The film tension in a wrapping machine is set by a sprung arm. This part is the fixed end of that arm's spring, on the top plate of the film unit.

- Plate: aluminium, 8 mm thick, with a plain 10 mm hole. Nothing may stand out below it: a photo-eye's bracket lies flat against the underside there, partly over the hole, and is turned to aim the eye.
- Spring: a tension spring of 2.5 mm wire, 18 mm outside, with a round loop at its end. It lies level, 13 mm above the plate's top.
- The arm swings through 30 degrees as it works, so the loop turns a little on its seat and must not climb off. The pull reaches about 190 N.
- A cover closes the space 32 mm above the plate.
- The spring is hooked on from above. 200 a year.

With nothing allowed below the plate, a nut or screw head is out. The anchor is a plain pin pressed into the hole: 10.04 mm in 10 mm, flush with the underside. But for the pin's chamfer, the full 8 mm of plate holds it. The hole must be reamed to H7: a drilled one can come out 0.05 mm or more too wide, and the pin would be loose in it.

It stands 19 mm above the plate, so it ends 13 mm below the cover, and the loop can be slipped over the top. A groove 3 mm wide and 8 mm in diameter, centred 13 mm up, keeps the 2.5 mm wire at its height and lets it turn.

At the plate, 190 N x 13 mm is 2.5 N m, or 25 MPa on a 10 mm pin, so mild free-cutting steel is enough. The lower end has a 0.5 mm chamfer to start the press fit, and the upper one 1 mm to guide the loop. Turning and grooving are done in one chucking.

The model, in CadQuery:

```python
"""Dancer anchor. z = 0 is its lower end, flush with the plate's underside; the plate's top is at z = 8."""

import cadquery as cq

PLATE_T = 8
TOP_Z = 836
PLATE_TOP = TOP_Z + PLATE_T
PEG_D = 10
DANCER_SPRING_Z = PLATE_TOP + 13
DANCER_SPRING = {"wire": 2.5, "outer": 18, "active_coils": 30, "free_length": 108}  # it answers to 40 to 120 N of film tension
PEG_HOOK_D = PEG_D - 2

d = PEG_D + 0.04
hook = PEG_HOOK_D
length = DANCER_SPRING_Z + 6 - TOP_Z
hook_z = DANCER_SPRING_Z - TOP_Z
wire = DANCER_SPRING["wire"] + 0.5

groove = (
    cq.Workplane("XY", origin=(0, 0, hook_z - wire / 2))
    .circle((d + 1) / 2)
    .circle(hook / 2)
    .extrude(wire)
)

pin = (
    cq.Workplane("XY")
    .circle(d / 2)
    .extrude(length)
    .faces("<Z").edges().chamfer(0.5)
    .faces(">Z").edges().chamfer(1)
    .cut(groove)
)

result = pin
```
